Background: a survey drone flies with 0 to 10 kg of payload. Each 2 kg left out, 241 mm ahead of the balance point, must be made up by one more identical weight in the nose.

- The weights go on two M8 studs, 64 mm apart and level, which stand 70 mm out from the back of a frame. The frame's back face is 616 mm ahead of the balance point.
- One weight stays on with full payload and six with none. A self-locking wing nut 10 mm high closes each stud.
- They are fitted by hand through the hatch, and pass over a bulkhead through an opening 132 mm wide. The steering block stands 11 mm behind the studs' ends, and a weight must slide off the studs into that gap before it can be lifted.
- They must not rattle or rust.
- 50 a year are fitted as standard, and up to 250 more go out as loose sets.

Two kilograms at 241 mm make 482 kg mm. The weight that always stays on lies 611 mm ahead of the balance point; the five that are added lie 601 to 561 mm ahead, 581 mm on average, and must therefore be about 0.83 kg each. Six of them and the nut share 70 mm of stud, so plates of 10 mm just fill it; they also pass the 11 mm gap before the steering block. That leaves nothing over: six plates that each run 0.3 mm thick would push the nut 1.8 mm past the stud's end, where its locking ring may no longer grip. The ring is sure to grip only if a full thread, 1.25 mm, shows beyond it, so even the 10 mm drawn is too thick. The plates must measure 9.7 mm at most with their zinc, which leaves 1.8 mm of stud showing; where the sheet runs thicker, they are ground down before plating.

Steel plate gives that mass cheaply in this room, and the laser cuts outline and holes in one go. The plate is 120 x 82 x 10 mm and weighs 0.73 kg, 12% under the ideal, so the balance point moves back about 8 mm from full payload to none. It then still lies some 21 mm ahead of the neutral point at 35 m/s. At 9.7 mm the plate weighs 0.71 kg, 14% under, and the balance point moves back about 10 mm, which leaves some 19 mm. At 120 mm it passes the opening with 6 mm to spare on each side.

The two holes are 10 mm, a loose fit on M8, because the plates are threaded on by feel. The wing nuts clamp the stack against the frame, so the play does not rattle. The corners have a 20 mm radius and do not catch on leads or shells on the way out. Zinc plating keeps off rust.

CAD program (OpenSCAD, mm):

```openscad
// Trim weight. 0.73 kg. y is up and z forward; the origin lies on the wing's chord plane, 9 above the line of the studs.

$fn = 96;

eps = 0.01;

SIDES = [1, -1];  // port, starboard
WEIGHT = [120, 82, 10];
WEIGHT_Z = -9;
WEIGHT_STUDS = 64;
WEIGHT_RADIUS = 20;
CLEAR = 9;  // M8

WEIGHT_HOLES = [for (s = SIDES) [s * WEIGHT_STUDS / 2, WEIGHT_Z]];

module rounded(size, radius) {
    offset(r = radius)
        square([size.x - 2 * radius, size.y - 2 * radius], center = true);
}

difference() {
    translate([0, WEIGHT_Z, 0])
        linear_extrude(WEIGHT.z)
            rounded([WEIGHT.x, WEIGHT.y], WEIGHT_RADIUS);

    for (at = WEIGHT_HOLES)
        translate([at.x, at.y, -eps])
            cylinder(d = CLEAR + 1, h = WEIGHT.z + 2 * eps);
}
```
